The housing of a benchtop turbo pump needs a DN 63 ISO-K inlet at its top. Heights run down from the sealing face.
- Chamber side, to the standard: 95 mm outside, 12 mm thick, centring recess 70 mm wide and 4.5 mm deep. Claws grip the back in a groove 80 to 90 mm across and 2 mm deep.
- Housing: 304L tube, 76 mm outside, 71 mm inside. It ends at 30 mm, with a spigot of 73.4 mm standing 1.5 mm higher. The joint must be helium tight.
- Aluminium bearing carrier, 70.58 mm across, from 12.5 up to 7 mm. It enters from below, must share the housing's axis, and is pushed up by a 110 N spring.
- Stator rings of 70.92 mm reach up to 15.5 mm.
- Free opening for gas: 66 mm.
- Loads at the face: 100 N down, 150 N sideways.
- High vacuum inside; baked to 90 °C, 100 °C at most.
- 300 a year.

This part seals to the chamber, carries it, and holds the bearing carrier true to the housing. I turn it from 304L tube, which welds to the housing and stands baking in vacuum.

A counterbore of 73.44 mm takes the housing's spigot, and the weld runs inside, so no crevice opens to the vacuum. The weld meets the spigot's wall, which is 1.2 mm thick. The side load gives 150 × 28.5/(π × 36.1² × 1.2) = 0.9 MPa there, so strength is no concern.

The carrier's seat is 70.5 mm, a press fit of 0.08 mm. Below it the bore is 71 mm, so the carrier slides freely until its last 5.5 mm. A ledge with a 66 mm opening then stops it against the spring. Aluminium grows more than steel, so baking tightens the fit.

Welding distorts the tube. Bore and seat are therefore finished afterwards, from the housing's foot, on one axis.

CAD program (FreeCAD, mm):

```python
"""Inlet flange. z runs up from the underside of the housing's foot; the sealing face is at z = 130."""

import FreeCAD as App
import Part
from FreeCAD import Vector

C = 0.3  # edge break: a third number in a profile chamfers that corner
FLANGE_Z, SEAM_Z, NECK_R = 130, 100, 38
FLANGE_R, FLANGE_T, RECESS_R, RECESS, CLAW_R, CLAW = 47.5, 12, 35, 4.5, (40, 45), 2  # DN 63 ISO-K
BORE_R = 35.5
RING_R = 33
LEDGE_Z = 123
SEAM_STEP = (36.7, 1.5)
STAR_Z = 117.5
STAR_R = 35.25


def half_section(points):
    corners = [Vector(p[0], 0, p[1]) for p in points]
    outline = []
    for i, p in enumerate(points):
        corner = corners[i]
        if len(p) == 3:
            for neighbour in (corners[i - 1], corners[(i + 1) % len(corners)]):
                outline.append(corner + (neighbour - corner).normalize() * p[2])
        else:
            outline.append(corner)
    return Part.Face(Part.makePolygon(outline + outline[:1]))


def ring(inner, outer, low, high):
    return [(inner, low), (outer, low), (outer, high), (inner, high)]


SEAM_R, WELD_Z = SEAM_STEP[0], SEAM_Z + SEAM_STEP[1]
INLET_FLANGE = [(SEAM_R + 0.02, SEAM_Z), (NECK_R, SEAM_Z, C), (NECK_R, FLANGE_Z - FLANGE_T), (FLANGE_R, FLANGE_Z - FLANGE_T, C), (FLANGE_R, FLANGE_Z, 0.5),
                (RECESS_R, FLANGE_Z, C), (RECESS_R, FLANGE_Z - RECESS), (RING_R, FLANGE_Z - RECESS), (RING_R, LEDGE_Z), (STAR_R, LEDGE_Z),
                (STAR_R, STAR_Z), (BORE_R, STAR_Z), (BORE_R, WELD_Z), (SEAM_R + 0.02, WELD_Z)]

part = half_section(INLET_FLANGE).revolve(Vector(0, 0, 0), Vector(0, 0, 1), 360)
claw_groove = half_section(ring(*CLAW_R, FLANGE_Z - FLANGE_T, FLANGE_Z - FLANGE_T + CLAW)).revolve(Vector(0, 0, 0), Vector(0, 0, 1), 360)

result = part.cut(claw_groove)
Part.show(result)
```
